Hold the grooved end of a 14.3 mm cartridge fuse so that it snaps in and out by hand, and pass its 30 A to a 1.2 mm copper strap. From the strap's top at an M4 insert, the fuse's axis is 14.8 mm up; along it the ferrule runs from 6.4 mm outward to 6.3 mm inward, its groove lies 1.9 to 4.9 mm outward, two plastic ribs enter that groove with their near faces 2.25 mm outward and a 10 mm gap between them, a turning bar passes 5.2 mm inward, and a terminal stands 9.5 mm to one side. A fuse without the groove comes to rest on the ribs at least 5 mm above its seat and must not snap in there; the box hangs outdoors, and the yearly need is 120,000.

Ribs on one side and a moving bar on the other leave little length for the grip. The legs are therefore 7.05 mm wide, from 2.15 mm outward to 4.9 mm inward. In 0.8 mm strip the pair carries 30 A at 2.7 A/mm².

The clip is stamped from phosphor bronze, which springs and conducts, and is tinned. Its tight bends have a 1.6 mm inside radius, two thicknesses, and run across the grain.

Each leg is curved to the ferrule's radius and stands 0.6 mm too far in. As a cantilever it presses with up to 3 x 110,000 x 0.30 x 0.6 / 14.4³ = 20 N. Above the curve the legs close to a throat about 2.5 mm narrower than the fuse, 3.5 mm over its seated axis. A fuse held up 5 mm by the ribs never gets its widest part through, so it can't snap in.

The floor narrows to 8.4 mm and runs on into the 10 mm gap between the ribs. With 0.8 mm free on each side, it alone would let the clip turn about 10° on its screw; the legs' outer edges, 0.1 mm from the ribs' near faces, stop it after a degree or two.

The model, in CadQuery:

```python
"""Load clip. A fuse clip whose legs leave room for the ribs in the fuse's groove."""

from math import cos, radians, sin, tan
import cadquery as cq

DECK = 43
STRIP, STRAP_T, STRIP_W, PRELOAD = 0.8, 1.2, 11, 0.6  # spring strip, copper strap; how far each leg of a clip presses into the fuse
FUSE_D = 14.3
FUSE_L = 50.8
FUSE_Y = 6
FUSE_Z = 59
GROOVE_AT = 3
REJECT_T = 2.3
GROOVE_Y = FUSE_Y - FUSE_L / 2 + GROOVE_AT
CLIP_Y, CLIP_FLOOR, SEAT_PLAY = (FUSE_Y - 19, FUSE_Y + 19), 4.2, 0.1
LOAD_LEG = (GROOVE_Y + REJECT_T / 2 + SEAT_PLAY - CLIP_Y[0], 4.9)  # the legs lie between the ribs in the fuse's groove and the turning bar
SCREW_HOLE = 4.2


def bent(points, t, radii):
    """Section of a strip bent along this middle line; one inside radius for each bend."""
    points = [cq.Vector(x, z) for x, z in points]
    runs = [(b - a).normalized() for a, b in zip(points, points[1:])]
    sides = []
    for side in (t / 2, -t / 2):
        normals = [cq.Vector(-run.y, run.x) * side for run in runs]
        line = [points[0] + normals[0]]
        for i, r in enumerate(radii):
            corner, middle_r = points[i + 1], r + t / 2
            half_turn = runs[i].getAngle(runs[i + 1]) / 2
            inward = (runs[i + 1] - runs[i]).normalized()
            center = corner + inward * (middle_r / cos(half_turn))
            setback = middle_r * tan(half_turn)
            start = corner - runs[i] * setback + normals[i]
            end = corner + runs[i + 1] * setback + normals[i + 1]
            line += [start, center - inward * (start - center).Length, end]
        sides.append(line + [points[-1] + normals[-1]])

    left, right = sides[0], sides[1][::-1]
    section = cq.Workplane("XZ").moveTo(left[0].x, left[0].y)
    for line in (left, right):
        if line is right:
            section = section.lineTo(line[0].x, line[0].y)
        for i in range(1, len(line) - 1, 3):
            start, middle, end = line[i:i + 3]
            section = section.lineTo(start.x, start.y).threePointArc((middle.x, middle.y), (end.x, end.y))
        section = section.lineTo(line[-1].x, line[-1].y)
    return section.close()


def make_fuse_clip():
    seat, wrap, leg = FUSE_Z - DECK - STRAP_T, radians(18), CLIP_FLOOR + 2.5 * STRIP
    belly = (FUSE_D + STRIP) / 2 / cos(wrap) - PRELOAD
    throat = (belly - 3.8 * sin(wrap), seat + 3.8 * cos(wrap))
    half = [(leg, STRIP / 2), (leg, seat - (belly - leg) / tan(wrap)), (belly, seat), throat, (throat[0] + 1.3, throat[1] + 2.6)]
    radii = [1.6, 1.6, FUSE_D / 2, 1.6]
    return (
        bent([(-x, z) for x, z in half[::-1]] + half, STRIP, radii[::-1] + radii)
        .extrude(STRIP_W / 2, both=True)
        .cut(cq.Workplane("XY").circle(SCREW_HOLE / 2).extrude(2 * STRIP))
    )


low, high = LOAD_LEG
legs = cq.Workplane("XY", origin=(0, low, 0)).box(2 * FUSE_D, high - low, 2 * FUSE_D, centered=(True, False, False))
floor = cq.Workplane("XY").box(2 * CLIP_FLOOR, 2 * high, 2 * FUSE_D, centered=(True, True, False))

result = make_fuse_clip().intersect(legs.union(floor))
```
